A small support is needed behind a square steel beam, for the return spring of a catch. The spring is 16 in diameter and stands upright with its axis 21.8 behind the beam's flat rear face. Its foot must sit 26.5 below the beam's top; the beam is 76 high. A peg of 11 mm stands on the support, inside the spring, and stops the catch's swing. Together spring and peg press down with at most 600 N. Plates stand 20 to either side of the spring's axis; behind the beam 40 is free. The beam is mild steel and is painted after fabrication. Indoors, dry; twenty a year.

This is a short bracket loaded at 21.8 from its root. A plain plate, welded by one edge to the beam, does it without a gusset.

It is laser-cut S235, 36 × 36 × 9.53, with corners of 2. The root section is 36 × 9.53² / 6 = 545 mm³, so 600 N × 21.8 mm gives 24 MPa. Half the thickness would see four times that, in a weld that works each time the catch is released.

The plate reaches 6 past the spring's outer edge, and 10 to each side, which leaves 2 to the plates there. It has no hole: the peg is welded on top and centres the spring. Mild steel welds to both neighbours and is painted with them.

The model, in CadQuery:

```python
"""Spring seat. Its edge on y = 0 is welded to the beam's rear face. The spring stands on the upper face, z = 9.53, which lies 26.5 below the beam's top."""

import cadquery as cq

LUG = 9.53
SPRING_SEAT = 36

result = (
    cq.Workplane("XY", origin=(0, SPRING_SEAT / 2, 0))
    .rect(SPRING_SEAT, SPRING_SEAT)
    .extrude(LUG)
    .edges("|Z")
    .fillet(2)
)
```
